A toy excavator carries its grab on two of these cross pins, and users change tools at home.

- The pin passes through two plastic cheeks, 17.2 mm over their outer faces, with 3.2 mm bores.
- Between them sits the arm's end, 12.7 mm wide, bored for a 3 mm pin.
- Just outside the cheeks, a rim lies 3 mm below the pin's axis.
- The arm end swings on the pin as the tool tilts.
- Worst load: the loaded grab held level, 2 N at 106 mm, shared by pins 20 mm apart, so about 11 N on each.
- It must not work loose, and must come out with hand tools and go back many times.
- Indoor and dry garden use. 100,000 a year.

Strength is no issue. Even with the load at the middle of a 15 mm span, 11 x 15 / 4 = 41 N mm gives 16 MPa in a 3 mm shank. Soft cold-heading steel is enough, and heading suits 100,000 plain pins a year. Nickel plating keeps off rust.

A head 4.6 mm across and 1 mm high stops one end and clears the rim. At the other end a standard E-clip sits in a groove 2.3 mm in diameter and 0.65 mm wide, turned after heading. The clip comes off with a small screwdriver and can be refitted.

The groove starts 17.6 mm from the head, which leaves 0.4 mm of end play over the cheeks. The pin is 19.5 mm long, so 1.25 mm of shank stands beyond the groove to back the clip. A 0.3 mm chamfer leads the pin through the bores.

The part in CadQuery (millimetres):

```python
"""Mount pin."""

import cadquery as cq

CHEEK_GAP = 13
CHEEK = 2
MOUNT_PIN_D = 3
MOUNT_HEAD_D, MOUNT_HEAD_HEIGHT, MOUNT_PIN_LENGTH = 4.6, 1, 19.5
CLIP_GROOVE_D = 2.3
CLIP_GROOVE = 0.65
CLIP_AT = CHEEK_GAP + 2 * CHEEK + 0.6


def turned(profile, plane="XZ"):
    """A body of revolution from (radius, height) points."""
    return cq.Workplane(plane).polyline(profile).close().revolve(360, (0, 0), (0, 1))


r, groove = MOUNT_PIN_D / 2, CLIP_GROOVE_D / 2
pin = turned([
    (0, -MOUNT_PIN_LENGTH),
    (r - 0.3, -MOUNT_PIN_LENGTH),
    (r, 0.3 - MOUNT_PIN_LENGTH),
    (r, -CLIP_AT - CLIP_GROOVE),
    (groove, -CLIP_AT - CLIP_GROOVE),
    (groove, -CLIP_AT),
    (r, -CLIP_AT),
    (r, 0),
    (MOUNT_HEAD_D / 2, 0),
    (MOUNT_HEAD_D / 2, MOUNT_HEAD_HEIGHT),
    (0, MOUNT_HEAD_HEIGHT),
])
pin = pin.faces(">Z").edges().fillet(0.4)

result = pin
```
